Two angular-contact bearings sit back to back on a 20.011 mm ground seat, and this ring keeps their inner rings apart. Each inner ring offers a flat face from 21.2 to 28.5 mm diameter, while a companion ring 9 mm long, with a 36 mm bore, separates the outer rings; the two lengths must agree within 0.002 mm, since the bearings' built-in light preload rests on a few micrometres, while the length they share has a band of 0.01 mm. A shaft nut clamps the stack with about 5 kN, the ring turns with the shaft in a dry, shielded space, and three are needed a year.

Length is the only critical size. The ring is turned from 42CrMo4 and then ground to 9 mm side by side with its companion in one pass, so the two match each other even if both miss 9 mm slightly. They stay together as a pair.

The bore is 20.1 mm. It slides over the ground seat without a fit of its own, since the ring only has to abut. The outside is 26 mm, which stays inside the inner rings' 28.5 mm faces and 5 mm clear of the companion all round.

Chamfers of 0.2 mm keep burrs off the end faces. About 160 mm² of face bears on the ring, so 5 kN presses with 31 MPa, which this steel takes without settling.

The model, in build123d:

```python
"""Inner spacer."""

from build123d import *

STEER_BEARING = (20, 42, 12)  # 7004, a matched pair, back to back
SPACER_L = 9
COLLAR_D = 26


def chamfered(profile):
    """(radius, z) corners of a turned section given as (diameter, z) or (diameter, z, chamfer)."""
    corners, out = [Vector(p[0] / 2, p[1]) for p in profile], []
    for k, (p, here) in enumerate(zip(profile, corners)):
        near = (corners[k - 1], corners[(k + 1) % len(corners)])
        out += [here + (other - here).normalized() * p[2] for other in near] if len(p) > 2 else [here]
    return [(v.X, v.Y) for v in out]


def half_section(profile):
    return Plane.XZ * Face(Wire.make_polygon(chamfered(profile)))


def sleeve(bore, outside, length, edge=0.2):
    return [(bore, 0, edge), (outside, 0, edge), (outside, length, edge), (bore, length, edge)]


RING_FIT = 0.1  # clearance of what only abuts a bearing's ring
INNER_SPACER = sleeve(STEER_BEARING[0] + RING_FIT, COLLAR_D, SPACER_L)
profile = INNER_SPACER

with BuildPart() as piece:
    revolve(half_section(profile), Axis.Z)

result = piece.part
```
